We need the pin that ends the robot's turn on its floor axis. It hangs from an iron lug on the turning frame, 170 mm from the axis. The lug has a reamed Ø24 H7 hole, 48 mm deep, open downward. Take its mouth as datum.

A steel dog on the fixed base meets the pin from either side, between 46 and 58 mm below the mouth. The base's machined top passes 60 mm below the mouth and must never be touched.

The drive can press with 2,450 Nm at its peak, which is 14.4 kN at the pin, and nothing may yield then. If the robot runs away, the pin may be spent, but should take up about 700 J before it is replaced. It sits in coolant mist. 1,500 a year.

The pin is a cantilever that must stay elastic at 14.4 kN and bend, not snap, in a crash. That calls for a tough steel: 42CrMo4, quenched and tempered to a yield of 750 MPa.

At the worst contact, 58 mm down, the moment is 836 Nm. A Ø24 section (1,357 mm³) then bears 616 MPa. Ø20 would bear over 1,000 MPa and yield.

In a crash the fully plastic moment is 24³/6 × 750 = 1.73 kNm. Bending through 25° takes up about 750 J, of which I count on 700.

The pin reaches 58 mm down, which leaves 2 mm over the base. The upper 48 mm, twice the diameter, is ground 0.03 mm oversize and pressed in, so no screw is needed. It is a plain turned bar with chamfered ends, blackened against rust.

CAD program (CadQuery, mm):

```python
"""Stop pin."""

import cadquery as cq

LEAD_IN = 0.5
PRESS = 0.03
BASE_TOP = 175
STOP_PIN_D = 24
STOP_PIN_SEAT = 235
STOP_PIN_DEPTH = 48

head = (
    cq.Workplane("XY")
    .circle(STOP_PIN_D / 2)
    .extrude(BASE_TOP + 2 - STOP_PIN_SEAT)
    .faces("<Z")
    .edges()
    .chamfer(LEAD_IN)
)

shank = (
    cq.Workplane("XY")
    .circle((STOP_PIN_D + PRESS) / 2)
    .extrude(STOP_PIN_DEPTH)
    .faces(">Z")
    .edges()
    .chamfer(LEAD_IN)
)

result = head.union(shank)
```
